This board carries 31 straight lines through an extender card, from a plug at the rear to wire links at the front. Its long edges slide in rack rails made for 100 x 1.6 mm.

Datum: middle of the rear edge, x forward, y across.
- Plug: 1.0 mm tails every 2.5 mm over 75 mm, alternately at x 7.5 and 10, starting and ending at 7.5. M2.5 screws at x 5, y ±42.5.
- Links: 1.0 mm wires at the same y, alternately at x 173.1 and 172.5. They run forward above the board, the furthest to x 178.7, and a loose strip must rest under them during soldering.
- Two corner blocks centred at x 169.5, y ±45: a 2.5 mm screw in the middle, and 2.08 mm press pegs at x 166 and 171.7, 2.4 mm either side of the screw.
- Guide arms fill the space from x 174.5 forward and from y ±39.6 outward, down to the board's underside.

Each line carries 2 A at 24 V. We need 1,000 a year.

The rails fix the width and thickness, so this is a 100 x 1.6 mm FR4 circuit board, drilled, plated and routed.

The length follows from the links. The furthest ends at x 178.7, and the soldering strip needs something to lie on, so the board runs to 179. The guide arms occupy the front corners down to the underside, so these are notched: shoulders at x 174.3, 0.2 mm behind the arms, and a tongue 78 mm wide, 0.6 mm clear of them on each side. The notches' inside corners have a 0.5 mm radius for the router.

There are three hole sizes. The 62 lead holes are 1.3 mm, leaving 0.15 mm round each wire for solder; neighbouring link holes keep about 1.27 mm of laminate between them. The four screw holes are 2.8 mm, to clear 2.5 mm threads. The eight peg holes are 2.0 mm, so that the 2.08 mm pegs press in and locate the blocks without a gauge.

Bare laminate would carry none of the 31 lines, so the board has 35 µm copper: 2.1 mm pads at the lead holes on both faces and, for each line, a straight track 1.5 mm wide on the underside. Over at most 165.6 mm such a track has about 0.054 ohm, so it loses 0.11 V and 0.22 W at 2 A, and neighbouring tracks stay 1 mm apart. The closest pads, at the links, keep 0.47 mm between them, enough for 24 V. No copper lies beyond y ±38.55, so the edges in the rails stay 1.6 mm thick.

CAD program (OpenSCAD, mm):

```openscad
// Board.

$fn = 96;

WAYS = 31;
STEP = 2.5;
FIXING = 85;
LINE_Y = [for (n = [0 : WAYS - 1]) (n - floor(WAYS / 2)) * STEP];
CLEAR_D = 2.8;
BOARD_L = 179;
BOARD_W = 100;
BOARD_T = 1.6;
SEAT_X = 174.5;  // where the guide arms meet the blocks
SHOULDER_X = SEAT_X - 0.2;  // corner notches for the arms
TONGUE_W = 78;
NOTCH_R = 0.5;
LEAD_HOLE = 1.3;
PAD_D = 2.1;  // on both faces
TRACK_W = 1.5;  // on the underside
COPPER_T = 0.035;
PEG_HOLE = 2;
ODD_TAIL_X = 7.5;
EVEN_TAIL_X = 10;
ODD_LINK_X = 173.1;
EVEN_LINK_X = 172.5;
PLUG_FIX_X = 5;
BLOCK = 10;
BLOCK_X = SEAT_X - BLOCK / 2;
BLOCK_Y = (BOARD_W - BLOCK) / 2;
PEG_X = [-3.5, 2.2];
PEG_Y = 2.4;
SIDES = [1, -1];
TAIL_AT = [for (n = [0 : WAYS - 1]) [n % 2 == 1 ? EVEN_TAIL_X : ODD_TAIL_X, LINE_Y[n]]];
LINK_AT = [for (n = [0 : WAYS - 1]) [n % 2 == 1 ? EVEN_LINK_X : ODD_LINK_X, LINE_Y[n]]];
PLUG_SCREW_AT = [for (s = SIDES) [PLUG_FIX_X, s * FIXING / 2]];
BLOCK_AT = [for (s = SIDES) [BLOCK_X, s * BLOCK_Y]];
PEG_AT = [for (x = PEG_X, s = SIDES) [x, s * PEG_Y]];
PEG_HOLE_AT = [for (b = BLOCK_AT, p = PEG_AT) b + p];

module outline() {
    // rounds only the inner corners of the notches
    offset(r = -NOTCH_R) offset(delta = NOTCH_R) {
        translate([0, -BOARD_W / 2]) square([SHOULDER_X, BOARD_W]);
        translate([0, -TONGUE_W / 2]) square([BOARD_L, TONGUE_W]);
    }
}

module circles(places, d) {
    for (p = places)
        translate(p) circle(d = d);
}

module tracks() {
    // one straight track for each line, from tail to link
    for (n = [0 : WAYS - 1])
        translate([TAIL_AT[n][0], LINE_Y[n] - TRACK_W / 2])
            square([LINK_AT[n][0] - TAIL_AT[n][0], TRACK_W]);
}

module board() {
    difference() {
        union() {
            linear_extrude(height = BOARD_T) outline();
            // the copper runs into the laminate, to make one solid with it
            translate([0, 0, -COPPER_T]) {
                linear_extrude(height = BOARD_T + 2 * COPPER_T) circles(concat(TAIL_AT, LINK_AT), PAD_D);
                linear_extrude(height = 2 * COPPER_T) tracks();
            }
        }
        translate([0, 0, -1])
            linear_extrude(height = BOARD_T + 2) {
                circles(concat(TAIL_AT, LINK_AT), LEAD_HOLE);
                circles(concat(PLUG_SCREW_AT, BLOCK_AT), CLEAR_D);
                circles(PEG_HOLE_AT, PEG_HOLE);
            }
    }
}

board();
```
